This cross frame passes the front landing leg's load into a small unmanned aircraft's plastic fuselage and supports the cabin floor, at 40 a year. Heights are from the belly's outside: the leg's mounting plate, 8 mm thick, lies from 4 to 12 mm and reaches 68 mm each side of the middle, but bears on the frame only from 37 mm outward because of a slot; two lengthwise beams, 6 mm thick and standing from 4 to 36 mm, cross at 60 mm each side; the floor rests at 36 mm, and a flat cabin rim lies on top at 260 mm. The shell's inside half-width is about 211 mm at a chine 154 mm up and 183 mm at the rim, the cabin between must stay open for cargo, and a hard touchdown pushes up with about 1 kN.

A touchdown presses the plate up against this frame, so I let the plate in from below: the landing drives the joint home and the glue only locates it. The frame is 6 mm aluminium 7075-T6, water-jet cut and anodised. On the two bearing stretches the pressure is 1,000 N / (2 x 31 x 6 mm) = 2.7 MPa, which is very low for aluminium.

Frame and beams are halved into each other. The frame's slots are open from above and start at 28 mm, which leaves 16 mm of metal between plate and beam. Between the beams the bar is 24 mm deep, from the plate's recess up to the floor.

Bending sets the material and the slots' depth. The shell's sides hold the frame about 180 mm out, so a touchdown bends it at the slots with 500 N x (180 - 60) mm = 60 N m. Slots starting at 24 mm would leave only 12 mm there, with a section modulus of 6 x 12² / 6 = 144 mm³. That gives about 420 MPa, which is some ten times what birch plywood bears and close to the yield strength of 7075-T6; the floor's glue line on the frame, only 6 mm wide, can't make that up. With 16 mm of aluminium, 60,000 / 256 = 234 MPa is about half the yield strength. The slots' corners have a radius of 1 mm, because a sharp one could start a crack. The frame weighs 0.27 kg, about 0.2 kg more than in plywood.

The beams' designer is asked to make their slots at this frame 4 mm deeper, and to round the beams' lower edges there by 1 mm to clear the corners. This leaves 8 mm of beam above the frame, but the leg's plate, which is screwed to the beams on both sides of the frame, bridges the slot.

Above the floor only two arms remain, about 28 mm wide, following the shell up to the rim. They stiffen the sides and keep the cabin open. Reliefs of 4 mm radius at the chine clear the rounded inside corner of the formed skin.

The model, in CadQuery:

```python
"""Front gear frame, of 6 mm aluminium 7075-T6, about x = 0. z is the height above the ground: the belly's outside lies at z = 376."""

import math
import cadquery as cq

POD_WALL = 1.6
BOND, SLACK = 0.1, 0.3  # glue line; play round plywood or a painted tube
PLY = 4
THICK_PLY = 6
POD_ROWS = (
    (-1289, 541, 8, 11, 554, 8, 576, 0.6),
    (-1275, 522, 16, 30, 553, 18, 595, 0.75),
    (-1240, 488, 33, 64, 550, 38, 625, 0.85),
    (-1170, 443, 68, 120, 546, 69, 681, 0.88),
    (-1050, 399, 118, 180, 540, 106, 756, 0.88),
    (-860, 376, 165, 219, 534, 132, 822, 0.88),
    (-700, 376, 177, 227, 531, 138, 834, 0.88),
    (-450, 376, 172, 213, 530, 139, 813, 0.8),
    (-250, 376, 158, 195, 530, 143, 764, 0.6),
    (-97, 376, 148, 181, 530, 146, 721, 0.4),
    (110, 376, 137, 167, 530, 144, 672, 0.35),
    (300, 376, 126, 153, 530, 136, 649, 0.3),
    (480, 389, 114, 139, 530, 124, 642, 0.3),
    (640, 403, 103, 126, 530, 113, 636, 0.3),
)
BELLY_Z, BELLY_ROUND = 376, 0.3
DRAFT = 1.1  # of the belly and the deck
SEAM_X = -195
SEAM_Z = 664
SEAM_RISE = 5.25
FRAME_W = 30
FLOOR_Z = 412
KEEL_Y = 60
KEEL_LAP_Z, LAP_R = 404, 1  # where this frame's slots for the keelsons start, 16 above the gear plate; radius of their corners
KEEL_LAP_TOP = 445
PLATE_LIFT = 4
GEAR_RUNNER = (64, 26)
GEAR_Y = 55
GEAR_T = 8


def cos(degrees):
    return math.cos(math.radians(degrees))


def tan(degrees):
    return math.tan(math.radians(degrees))


def crossing(p, a, q, b):
    """Where the line from p along a meets the line from q along b, in XY."""
    return p + a * ((q - p).cross(b).z / a.cross(b).z)


def along(spans, steps=24):
    """Points on a chain of lines and conics."""
    out = []
    for span in spans:
        p, corner, q = span if len(span) == 3 else (span[0], (span[0] + span[1]) * 0.5, span[1])
        out += [p * (1 - t) ** 2 + corner * (2 * t * (1 - t)) + q * t**2 for t in (k / steps for k in range(steps))]
    return [*out, spans[-1][-1]]


def between(table, x):
    """y at x, from points (x, y) in rising order."""
    k = min(max(sum(p[0] <= x for p in table), 1), len(table) - 1)
    (x0, y0), (x1, y1) = table[k - 1], table[k]
    return y0 + (y1 - y0) * (x - x0) / (x1 - x0)


POD_STEPS = [math.hypot(b[0] - a[0], max(abs(v - u) for u, v in zip(a[1:7], b[1:7]))) for a, b in zip(POD_ROWS, POD_ROWS[1:])]
POD_RUN = [sum(POD_STEPS[:k]) for k in range(len(POD_ROWS))]
POD_RATES = [[(v - u) / h for u, v in zip(a, b)] for a, b, h in zip(POD_ROWS, POD_ROWS[1:], POD_STEPS)]
POD_SLOPES = [POD_RATES[0], *([2 * p * q / (p + q) if p * q > 0 else 0 for p, q in zip(a, b)] for a, b in zip(POD_RATES, POD_RATES[1:])), POD_RATES[-1]]


def pod_row(run):
    """The row so far along the pod's outline, on curves that never overshoot the given rows."""
    k = min(max(sum(r <= run for r in POD_RUN) - 1, 0), len(POD_STEPS) - 1)
    h = POD_STEPS[k]
    t = (run - POD_RUN[k]) / h
    return [(1 + 2 * t) * (1 - t) ** 2 * a + t * (1 - t) ** 2 * h * p + t * t * (3 - 2 * t) * b + t * t * (t - 1) * h * q for a, b, p, q in zip(POD_ROWS[k], POD_ROWS[k + 1], POD_SLOPES[k], POD_SLOPES[k + 1])]


POD_RUN_AT = [(pod_row(run)[0], run) for run in range(-5, int(POD_RUN[-1]) + 6)]


def pod_flats(x):
    """The four straight stretches of the starboard half of a section, as (y, z): belly, lower side, upper side, top."""
    _, belly, belly_y, chine_y, chine_z, top_y, top, shoulder = pod_row(between(POD_RUN_AT, x))
    chine, low, high = cq.Vector(chine_y, chine_z), cq.Vector(belly_y, belly), cq.Vector(top_y, top)
    low_flat = belly_y * math.exp(-BELLY_ROUND * (chine - low).Length / belly_y)
    top_flat = top_y * math.exp(-1.4 * shoulder * (chine - high).Length / top_y)
    keel = (cq.Vector(0, belly), cq.Vector(low_flat, belly + low_flat * tan(DRAFT)))
    crown = (cq.Vector(top_flat, top - top_flat * tan(DRAFT)), cq.Vector(0, top))
    return [keel, (low + (chine - low) * BELLY_ROUND, chine), (chine, high + (chine - high) * shoulder), crown]


def pod_spans(x, inset=0.0):
    """That half section, inset square to the skin, with conics round the belly and the shoulder."""
    flats = []
    for flat, later in zip(pod_flats(x), pod_flats(x + 0.5)):
        way = (flat[1] - flat[0]).normalized()
        inward = cq.Vector(-way.y, way.x)
        flats.append([p + inward * (inset * math.hypot(1, 2 * (q - p).dot(inward))) for p, q in zip(flat, later)])
    flats[0][0] = cq.Vector(0, flats[0][1].y - flats[0][1].x * tan(DRAFT))
    flats[3][1] = cq.Vector(0, flats[3][0].y + flats[3][0].x * tan(DRAFT))
    low, chine, high = (crossing(a[0], a[1] - a[0], b[0], b[1] - b[0]) for a, b in zip(flats, flats[1:]))
    return [flats[0], (flats[0][1], low, flats[1][0]), (flats[1][0], chine), (chine, flats[2][1]), (flats[2][1], high, flats[3][0]), flats[3]]


def pod_width(x, z, inset=0.0):
    return between([(p.y, p.x) for p in along(pod_spans(x, inset)[1:-1])], z)


def seam_z(x):
    return SEAM_Z + (x - SEAM_X) * tan(SEAM_RISE)


x, thickness = -455, THICK_PLY

# starboard half of what fits the pod at both faces of the frame
narrow = min((x - thickness / 2, x + thickness / 2), key=lambda at: pod_width(at, 520))
keel, belly, lower, upper, shoulder, crown = ([(p.x, p.y) for p in span] for span in pod_spans(narrow, POD_WALL + BOND))
half = (
    cq.Workplane("YZ")
    .moveTo(*keel[0])
    .lineTo(*keel[1])
    .bezier(belly)
    .lineTo(*lower[1])
    .lineTo(*upper[1])
    .bezier(shoulder)
    .lineTo(*crown[1])
    .close()
    .extrude(thickness / 2, both=True)
)

# the opening, and all above the seam
top = seam_z(x - thickness / 2) - (PLY + 2 * BOND) / cos(SEAM_RISE)
side = [(pod_width(x, z) - FRAME_W, z) for z in (FLOOR_Z, 532, top)]
opening = (
    cq.Workplane("YZ")
    .polyline([(0, FLOOR_Z), *side, (300, top), (300, 900), (0, 900)])
    .close()
    .extrude(thickness, both=True)
)
half = half.cut(opening)

# reliefs at the sharp outer corners
corner = half.vertices(">Z").vertices(">Y").val().Center()
reliefs = cq.Workplane("YZ").pushPoints([upper[0], (corner.y, corner.z)]).circle(PLY).extrude(thickness, both=True)
half = half.cut(reliefs)

# room for the gear's bow and its plate
bow = cq.Workplane().box(2 * thickness, 2 * (GEAR_Y + BOND) + GEAR_RUNNER[1], 2 * (PLATE_LIFT + GEAR_T + BOND))
half = half.cut(bow.translate((0, 0, BELLY_Z)))

# lap for the keelson
lap = cq.Workplane().box(2 * thickness, THICK_PLY + SLACK, KEEL_LAP_TOP - KEEL_LAP_Z).edges("|X").fillet(LAP_R)
half = half.cut(lap.translate((0, KEEL_Y, (KEEL_LAP_Z + KEEL_LAP_TOP) / 2)))

result = half.mirror("XZ", union=True)
```
